This body holds the throttle and fuel metering of a model engine. Datum: the throat's axis z, up, crosses the slide's axis y at 0.
- Engine socket: 13 mm bore, flared at 30° over its top 3 mm to a 16.5 mm mouth at z −9, 18.6 mm outside; floor at −20, then a 9 mm hole. A 10 × 1 O-ring seals on the floor; a side clamp grips the neck.
- Filter: 15 mm rubber neck, on top.
- Throttle slide: 10 mm, enters from −y; its end moves from y 3 (idle) to −4.
- Fuel bar: 6.03 mm press seat, y 5 to 20, with a stop flange at 20.
- Needle housing: M5 × 0.5, at y 16, tilted 15° from z towards x; sealing face 8.5 along it.
- Idle screw: M3 × 0.5, at y −6.2, 40° above x, with a 3.9 mm sealed head.
- The slide's rubber boot snaps on at −y: 13.2 mm bead.
- Fuel, dust, vibration. 20,000 a year.

Many bores at odd angles in one small body, 20,000 times a year, suit a die casting in A380 with machined seats. The die parts through the throat's and slide's axes, and the block, 17 × 18 mm with 4.2 mm chamfers, has 2° of draft from there.

The throat is 8 mm, so the slide's 7 mm of travel clears it fully and leaves 1 mm at idle. Above it the bore flares to 12 mm. The mouth is 14.6 mm outside with a 16.2 mm rim, over which the filter's neck stretches.

The neck is turned to 12.95 mm. It ends 0.2 mm above the socket's floor, so the block stops on the mouth, and a rebate leaves 0.8 mm for the 1 mm O-ring. Only the block's −y end reaches the mouth's rim, which begins 8.2 mm from the axis; at +y the block ends at 7 mm. The neck's 0.05 mm of play over 6.9 mm of bore lets it tip by 0.4°, which takes at most 0.1 mm from the O-ring's 0.8 mm, so the ring still seals and the neck stays off the floor.

The slide's bore stops at y 4.5, and a 6 mm bore for the fuel bar runs on through the tail. The boot's groove, 13.4 mm, and its bead are turned, so no parting line crosses the seal.

The part in CadQuery (millimetres):

```python
"""Carburettor body."""

from math import radians, tan
import cadquery as cq

PLAY = 0.05
STOCK = 0.5
NECK_D = 13
BLOCK, BLOCK_Y, BLOCK_CORNER = (17, 18), (-9.5, 7), 4.2
THROAT_D, MOUTH_TOP, MOUTH_D, RIM_D, MOUTH_IN = 8, 17.4, 14.6, 16.2, 12  # the mouth takes a 15 mm air filter neck
NECK_END, NECK_REBATE = -19.8, (10.2, -19.2)  # the O-ring in the rebate seals on the socket's floor
SLIDE_D = 10
SLIDE_FLOOR = -4.5
SPIGOT_R = 7.7
SPIGOT_END = 13
BOOT_GROOVE_D = 13.4
TAIL_D = 13.4
TAIL_END = 20
SPRAY_D = 6
NEEDLE_Y, NEEDLE_TILT, NEEDLE_SEAT, NEEDLE_BOSS = 16, 15, 8.5, 9.4  # 4.5 from the mouth, for the filter's neck and its tie
BANJO_D = 8
GLAND_D = 3.9
GLAND_MOUTH = 4.4
IDLE_Y = -6.2
IDLE_RISE = 40
IDLE_BOSS = 12.4
IDLE_THREAD_END = 8.7
NEEDLE = cq.Location((0, NEEDLE_Y, 0), (0, 1, 0), NEEDLE_TILT)
IDLE = cq.Location((0, IDLE_Y, 0), (0, 1, 0), 90 - IDLE_RISE)
SLIDE = cq.Location((0, 0, 0), (1, 0, 0), 90)


def gland_bore(mouth, floor, at):
    """The bore for the idle screw's sealed head, with a lead-in of 30 degrees for its O-ring."""
    return spun([(GLAND_MOUTH / 2, mouth), (GLAND_D / 2, mouth - (GLAND_MOUTH - GLAND_D) / 2 / tan(radians(30))), (GLAND_D / 2, floor)], True, at)


def spun(outline, solid=False, at=cq.Location()):
    """An outline revolved about z; a solid one is closed along the axis."""
    points = [(0, outline[0][1]), *outline, (0, outline[-1][1])] if solid else list(outline)
    part = cq.Workplane("XZ").polyline(points).close().revolve(360, (0, 0, 0), (0, 1, 0))
    return cq.Workplane(obj=part.val().moved(at))


def rod(d, start, end, at):
    return spun([(d / 2, start), (d / 2, end)], True, at)


CARB_RIM = [(MOUTH_D / 2, 5), (MOUTH_D / 2, MOUTH_TOP - 2.6), (RIM_D / 2, MOUTH_TOP - 2.2), (RIM_D / 2, MOUTH_TOP - 0.6), (RIM_D / 2 - 0.6, MOUTH_TOP)]
CARB_FLARE = [(MOUTH_IN / 2, MOUTH_TOP), (MOUTH_IN / 2 - 0.3, 12), (THROAT_D / 2, 6.5)]
NECK_OUT = [(NECK_REBATE[0] / 2, NECK_END), (NECK_REBATE[0] / 2, NECK_REBATE[1]), (NECK_D / 2 - 0.25, NECK_REBATE[1]), ((NECK_D - PLAY) / 2, NECK_REBATE[1] + 0.3), ((NECK_D - PLAY) / 2, -BLOCK[1] / 2)]
BOOT_SEAT = [(SPIGOT_R - 0.7, SPIGOT_END), (SPIGOT_R, SPIGOT_END - 0.6), (SPIGOT_R, 11.5), (BOOT_GROOVE_D / 2, 11), (BOOT_GROOVE_D / 2, -BLOCK_Y[0]), (10.5, -BLOCK_Y[0])]


def idle_boss():
    """It is filled in along the die's pull, back to the parting."""
    tip = IDLE * cq.Location((0, 0, IDLE_BOSS))
    back = cq.Location((-IDLE_BOSS, 0, 0)) * tip
    centre, normal = cq.Vector(0, 0, 0), cq.Vector(0, 0, 1)
    fill = cq.Solid.makeLoft([
        cq.Wire.makeCircle(3.2, centre, normal).moved(back),
        cq.Wire.makeCircle(2.8, centre, normal).moved(tip),
    ])
    return (
        cq.Workplane(obj=fill)
        .intersect(cq.Workplane("XY").box(20, 40, 40, centered=(False, True, True)))
        .union(spun([(2.9, 4), (2.75, IDLE_BOSS)], True, IDLE))
    )


def carb_casting():
    """As cast: the die parts through the throat and slide axes."""
    length = BLOCK_Y[1] - BLOCK_Y[0] + STOCK
    block = (
        cq.Workplane("XZ", origin=(0, BLOCK_Y[1], 0))
        .rect(*BLOCK)
        .extrude(length)
        .edges("|Y")
        .chamfer(BLOCK_CORNER)
    )
    draft = (
        cq.Workplane("YZ", origin=(0, BLOCK_Y[1] - length / 2, 0))
        .rect(length, BLOCK[1])
        .extrude(BLOCK[0], both=True, taper=2)
    )
    throat = spun([(3, NECK_END - STOCK), (NECK_D / 2 + STOCK, NECK_END - 0.3), (NECK_D / 2 + STOCK, -4), *CARB_RIM], True)
    slide = (
        cq.Workplane("XY")
        .moveTo(0, TAIL_END)
        .lineTo(TAIL_D / 2 - 1.5, TAIL_END)
        .radiusArc((TAIL_D / 2, TAIL_END - 1.5), 1.6)
        .lineTo(TAIL_D / 2, 0)
        .lineTo(SPIGOT_R + STOCK, 0)
        .lineTo(SPIGOT_R + STOCK, 0.3 - SPIGOT_END)
        .lineTo(SPIGOT_R - 0.7, -SPIGOT_END)
        .lineTo(0, -SPIGOT_END)
        .close()
        .revolve(360, (0, 0, 0), (0, 1, 0))
    )
    # boss of the main needle
    needle_boss = (
        cq.Workplane("XY")
        .center(1.1, NEEDLE_Y)
        .slot2D(2 * 1.1 + BANJO_D - 0.2, BANJO_D - 0.2)
        .extrude(NEEDLE_BOSS)
    )
    return block.intersect(draft).union(throat).union(slide).union(needle_boss).union(idle_boss())


casting = carb_casting()
result = (
    casting
    .cut(spun([(0, NECK_END - 1), (0, NECK_END), *NECK_OUT, (15, NECK_OUT[-1][1]), (15, NECK_END - 1)]))
    .cut(spun([*BOOT_SEAT, (BOOT_SEAT[-1][0], SPIGOT_END)], at=SLIDE))
    .cut(spun([*CARB_FLARE, (THROAT_D / 2, NECK_END)], True))
    .cut(rod(SLIDE_D, SLIDE_FLOOR, SPIGOT_END, SLIDE))
    .cut(rod(SPRAY_D, -TAIL_END, SLIDE_FLOOR, SLIDE))
    .cut(rod(10, NEEDLE_SEAT, 12, NEEDLE))
    .cut(rod(5, 0, NEEDLE_SEAT, NEEDLE))
    .cut(rod(3, 0, IDLE_THREAD_END, IDLE))
    .cut(gland_bore(IDLE_BOSS, IDLE_THREAD_END, IDLE))
)
```
